- Joins a band saw's bow to the outer end of its hinge shaft, and takes the pull of the balance spring.
- Datum: the hinge axis and the shaft's shoulder, with the bow level. The shaft's end is 16 mm, with an M16 nut.
- Bow: flat seat facing outward and down at 45°. Two M8 threads, 0 and 49 mm ahead, 196.5 mm up, 19.4 mm outboard. The arm must shift 1 mm either way along the slope, to set the blade square. The screws' heads press on a common steel pad, 67 × 22 × 4 mm.
- A sliding shutter stands 2.5 mm proud of the seat's plane, from 12 mm below the screws downward.
- Spring: hooks on an M10 bolt 13 mm ahead and 77 mm down, 62 mm outboard; 1,430 N on a 68 mm lever.
- End-of-cut switch: the arm's rear edge pushes its roller, 28 to 35 mm outboard. Bow down, the edge stands 8 mm behind the axis, 71 mm below it.
- Coolant hose and two cables: a bundle of 16.5 mm crosses the arm's outer face at the rear edge, 75 mm above the axis, and is tied to it.
- Wet, chips; 1,500 yearly.

Three places at different depths have to be tied together: the shaft's shoulder, the switch roller 28 mm further out, and a seat that leans 45°. One sand casting in iron does this without welding and jigging; only bores, boss faces, seats and slots are machined.

The body is an 18 mm plate in the roller's plane, so its tail works the switch directly. A long boss bridges the 28 mm back to the shoulder. Pockets 9 mm deep lighten the plate, but leave it full round the shaft and the spring bolt, where the load enters. The M10 thread runs through 19.5 mm of iron.

The head is cranked over to lie flat on the bow, and stands 2 mm clear of the shutter. Its two screw slots are 10 mm wide and open at the edge, so the bow can be shifted and the blade squared before the M8 screws are tightened. The spring's 97 Nm (1,430 N × 68 mm) reaches them as only about 0.5 kN (97 Nm / 0.197 m).

The part in CadQuery (millimetres):

```python
"""Pivot arm, with the bow level: x runs ahead, y inboard and z up.

The origin lies in the blade's plane, 197 mm inboard of the shaft's shoulder and 7 mm above the hinge axis.
"""

import math
import cadquery as cq

DRAFT, LOW_DRAFT, ROOT_R, PAD_H = 1, 3, 3, 1.5  # castings: degrees on tall and on low walls, fillets, and how far a machined pad stands out
STOCK = 2.5


def lean(height, angle=DRAFT):
    """How far a drafted wall leans over that height."""
    return height * math.tan(math.radians(angle))


TIE_HOLE_D = 4.5
HINGE_END_D = 16
LEAN = 45
BLADE_OVER_HINGE = 7
LEANING = cq.Plane(
    origin=(0, 0, 0),
    xDir=(1, 0, 0),
    normal=(0, -math.sin(math.radians(90 + LEAN)), math.cos(math.radians(90 + LEAN))),
)
BOW_RIM = 17.5
ARM_Y, ARM_BOSS_Y, ARM_POCKET, ARM_EYE_R = (-243, -225), (-244.5, -197), 9, 26
ARM_OUTLINE = [(-17, 201, 3), (-29, 128, 60), (-27, -10, 120), (-1, -102, 15), (25, -102, 15), (43, -3, 200), (53, 92, 200), (73, 180, 20), (73, 201, 4)]
ARM_POCKETS = [[(-20, 117), (-20, 8), (34, 8), (48, 112)], [(-15.5, -24), (-4, -68), (23, -68), (30.5, -18)]]
ARM_HOLLOW, ARM_NECK_Z = [(-10, 210), (-24, 120), (54, 120), (71, 210)], 134
ARM_SEAT_Y = 277
ARM_HEAD_Y = 302
ARM_FLANGE_Z = (BOW_RIM + PAD_H, 33)
ARM_SCREWS = [(0, 287), (49, 287)]
ARM_SLOT_W = 10
ARM_PAD_W = 22
SPRING_BOLT = (13, -84)
COVER_Z = 19
COVER_T = 1.2
COVER_FACE = COVER_Z + COVER_T
SHUTTER_Z = COVER_FACE + 0.05
ARM_TIE_HOLE = (-16, 61)  # for the tie that holds the hose and cables; it goes round the arm's rim
HINGE = (0, -BLADE_OVER_HINGE)


def outline(corners, inset=0):
    """A face through corners (x, y), or (x, y, radius) where they are rounded.

    With an inset its sides move inward; the corners then run counterclockwise.
    """
    given = [cq.Vector(*corner[:2]) for corner in corners]
    points, rounds = [], []
    for i, corner in enumerate(corners):
        before = (given[i] - given[i - 1]).normalized()
        after = (given[(i + 1) % len(given)] - given[i]).normalized()
        turn = before.cross(after).z
        point = given[i] + (after - before) * (inset / turn)
        points.append(point)
        if len(corner) > 2:
            rounds.append((point, corner[2] - math.copysign(inset, turn)))
    face = cq.Face.makeFromWires(cq.Wire.makePolygon(points, close=True))
    for point, radius in rounds:
        nearest = min(face.Vertices(), key=lambda v: (v.Center() - point).Length)
        face = face.fillet2D(radius, [nearest])
    return face


def pocket_outline(corners, inset=0):
    """A pocket that leaves room for the two eyes."""
    eyes = [
        cq.Face.makeFromWires(cq.Wire.makeCircle(ARM_EYE_R + inset, cq.Vector(x, z), cq.Vector(0, 0, 1)))
        for x, z in (HINGE, SPRING_BOLT)
    ]
    face = outline(corners, inset).cut(*eyes).Faces()[0]
    return face.fillet2D(3.5 - inset, face.Vertices())


def drafted(shape, corners, span, angle=DRAFT, edge=0):
    """A cast prism along y that narrows toward the second end of span, where its edge is rounded."""
    start, end = span
    wires = [
        shape(corners, inset).outerWire().moved(cq.Workplane("XZ", origin=(0, y, 0)).plane.location)
        for y, inset in ((start, 0), (end, lean(abs(end - start), angle)))
    ]
    form = cq.Workplane(obj=cq.Solid.makeLoft(wires, True))
    if edge:
        form = form.faces(">Y" if end > start else "<Y").edges().fillet(edge)
    return form


def crosswise(corners):
    """A prism along x through corners (y, z)."""
    face = outline(corners).moved(cq.Workplane("YZ", origin=(-100, 0, 0)).plane.location)
    return cq.Workplane(obj=cq.Solid.extrudeLinear(face, cq.Vector(200, 0, 0)))


def leaned(corners):
    """Corners (y, z) of the leaning frame, as they lie in the arm's."""
    places = [(LEANING.toWorldCoords((0, y, z)), radius) for y, z, *radius in corners]
    return [(place.y, place.z, *radius) for place, radius in places]


def cast_boss(arm, diameter, place, top, height, face, angle, root):
    """Adds a cone whose top of that diameter lies at y = top, with a fillet where it meets the arm's face."""
    x, z = place
    way = 1 if top > face else -1
    foot = top - way * height
    cone = (
        cq.Workplane("XY", origin=(x, 0, z))
        .polyline([(0, top), (diameter / 2, top), (diameter / 2 + lean(height, angle), foot), (0, foot)])
        .close()
        .revolve(360, (0, 0), (0, way))
    )
    rim = diameter / 2 + lean(abs(top - face), angle)
    return arm.union(cone).edges("%CIRCLE").filter(lambda e: abs(e.radius() - rim) < 0.001).fillet(root)


def pivot_arm_solid():
    """It parts in its inner face. Its head is cranked over to lie on the bow's rim."""
    outer, inner = ARM_Y
    seat, clear = ARM_FLANGE_Z[0] - STOCK, SHUTTER_Z + COVER_T + 2
    arm = drafted(outline, ARM_OUTLINE, (inner, outer), 2, 1.5).union(
        drafted(outline, ARM_OUTLINE, (inner, ARM_BOSS_Y[1]), 2, 1.5)
    )
    head = [(ARM_HEAD_Y, 90), (ARM_HEAD_Y, seat), (ARM_SEAT_Y + 1, seat, 1.5), (ARM_SEAT_Y + 1, clear, 2), (ARM_SEAT_Y - 11, clear, 10)]
    arm = arm.intersect(crosswise(leaned(head) + [(inner, ARM_NECK_Z, 20), (inner, -110), (outer - 20, -110)]))
    arm = cast_boss(arm, 45, HINGE, ARM_BOSS_Y[0] - STOCK, 4 + STOCK, outer, 10, 2)
    arm = cast_boss(arm, 44, HINGE, ARM_BOSS_Y[1] + STOCK, 30 + STOCK, inner, LOW_DRAFT, ROOT_R)
    arm = cast_boss(arm, 21, SPRING_BOLT, ARM_BOSS_Y[0] - STOCK, 4 + STOCK, outer, 10, 2)
    for corners in ARM_POCKETS:
        arm = arm.cut(drafted(pocket_outline, corners, (outer, outer + ARM_POCKET), 5, 2))
    return arm


def pivot_arm_core():
    """The hollow between the two ribs of the head."""
    outer, pad = ARM_Y[0], ARM_FLANGE_Z[1] + PAD_H
    profile = [(ARM_HEAD_Y + 5, pad), (ARM_SEAT_Y - 4, pad, 4), (ARM_SEAT_Y - 15, 85), (ARM_HEAD_Y + 5, 85)]
    return (
        drafted(outline, ARM_HOLLOW, (outer, ARM_BOSS_Y[1]), 2)
        .intersect(crosswise(leaned(profile)))
        .edges()
        .filter(lambda e: e.BoundingBox().xlen < 20 and outer + 5 < e.Center().y and e.Center().z < 190)
        .fillet(ROOT_R)
    )


def arm_pad_seat():
    (left, y), (right, _) = ARM_SCREWS
    low, high = y - ARM_PAD_W / 2 - 0.5, ARM_HEAD_Y + 10
    return (
        cq.Workplane(LEANING)
        .workplane(offset=pad)
        .center((left + right) / 2, (low + high) / 2)
        .box(right - left + 19, high - low, pad, centered=(True, True, False))
        .edges(cq.selectors.ParallelDirSelector(LEANING.zDir))
        .fillet(6)
    )


def hole(diameter, place, y, depth):
    return cq.Workplane("XZ", origin=(0, y, 0)).pushPoints([place]).circle(diameter / 2).extrude(-depth)


seat, pad = ARM_FLANGE_Z
arm = pivot_arm_solid().cut(pivot_arm_core())
arm = arm.intersect(
    cq.Workplane("XY").box(200, ARM_BOSS_Y[1] - ARM_BOSS_Y[0], 500).translate((0, sum(ARM_BOSS_Y) / 2, 0))
)
arm = arm.cut(
    cq.Workplane(LEANING)
    .center(0, (ARM_SEAT_Y + ARM_HEAD_Y + 5) / 2)
    .box(200, ARM_HEAD_Y + 5 - ARM_SEAT_Y, seat, centered=(True, True, False))
)
arm = arm.cut(arm_pad_seat())
for x, y in ARM_SCREWS:  # open slots, to set the blade square
    start, end = y - 1, ARM_HEAD_Y + 10
    arm = arm.cut(
        cq.Workplane(LEANING)
        .workplane(offset=seat)
        .pushPoints([(x, (start + end) / 2)])
        .slot2D(end - start + ARM_SLOT_W, ARM_SLOT_W, 90)
        .extrude(pad - seat)
    )
arm = arm.cut(hole(HINGE_END_D, HINGE, ARM_BOSS_Y[0], 60))
arm = arm.cut(hole(TIE_HOLE_D, ARM_TIE_HOLE, ARM_Y[0], ARM_Y[1] - ARM_Y[0]))
arm = arm.cut(hole(10, SPRING_BOLT, ARM_BOSS_Y[0], 30))

result = arm
```
